- This fixed plate hangs over a moving 96-well microplate and keeps its lid slightly warmer than the 40 C samples, so that no water condenses on it.
- Datum: the vertical optical axis; x to the right, y to the rear.
- The microplate measures 127.76 x 85.48 mm. While it is read, its middle travels 49.5 mm to either side in x and 31.5 mm in y. The lid must be covered throughout.
- An objective tube, 20 mm in diameter, slides up and down on the axis through this plate.
- Four nylon spacers, 10 mm long with M3 threads, hang from the chamber's ceiling at x = -110 and 120, y = ±60.
- Other moving parts reach up to 22 mm below the ceiling.
- Heater: a 35 W foil, 244 x 106 mm with a 28 mm square opening round the tube, glued on top.
- Yearly need: 400.

Any part of the lid that leaves the heated area can fog, so the microplate's sweep sets the size. It is 127.8 + 99 = 226.8 mm in x and 85.5 + 63 = 148.5 mm in y. The plate is 250 x 150 mm. The extra width also takes in the spacers at x = -110 and 120, with 10 mm from each hole's centre to the edge.

A 21 mm hole lets the objective tube slide with 0.5 mm all round, and leaves little of the lid unheated.

Aluminium spreads the foil's heat to the edges that it doesn't reach. At 3 mm the plate weighs 0.30 kg, so 35 W lifts it by 20 K in 0.30 x 900 x 20 / 35 = 154 s, before losses. Twice the thickness would double that wait. The underside then hangs 13 mm below the ceiling, 9 mm clear of the parts that move beneath it.

The outline and the large hole are laser cut from 5052 sheet. The four screw holes are drilled, and countersunk from below.

The model, in FreeCAD:

```python
"""Upper heating plate. The optical axis stands at x = -30, y = 140, and the underside lies at z = 0."""

import FreeCAD as App
import Part
from FreeCAD import Vector

DOWN = Vector(0, 0, -1)
CLEAR = {2: 2.4, 3: 3.4, 4: 4.5, 5: 5.5}
HEATER_T = 3
HEATER_Y = (65, 215)
UPPER_X = (-150, 100)
UPPER_POSTS = [(x, y) for x in (-140, 90) for y in (80, 200)]
AXIS_X = -30
AXIS_Y = 140
SINK = {2: 4.5, 3: 6.8, 4: 9}
TUBE_D = 20


def bore(shape, d, depth, places, up, sink=0):
    """Holes that run from each place against the direction up, countersunk to sink at that place."""
    into = up * -1
    for place in places:
        shape = shape.cut(Part.makeCylinder(d / 2, depth, place, into))
        if sink:
            shape = shape.cut(Part.makeCone(sink / 2, d / 2, (sink - d) / 2, place, into))
    return shape


span = UPPER_X
posts = [Vector(x, y, 0) for x, y in UPPER_POSTS]
opening = Part.makeCylinder(TUBE_D / 2 + 0.5, HEATER_T, Vector(AXIS_X, AXIS_Y, 0))

plate = Part.makeBox(span[1] - span[0], HEATER_Y[1] - HEATER_Y[0], HEATER_T, Vector(span[0], HEATER_Y[0], 0))
corners = [e for e in plate.Edges if abs(e.Length - HEATER_T) < 1e-6]
plate = plate.makeFillet(5, corners)
plate = plate.cut(opening)
plate = bore(plate, CLEAR[3], HEATER_T, posts, DOWN, sink=SINK[3])

result = plate
Part.show(result)
```
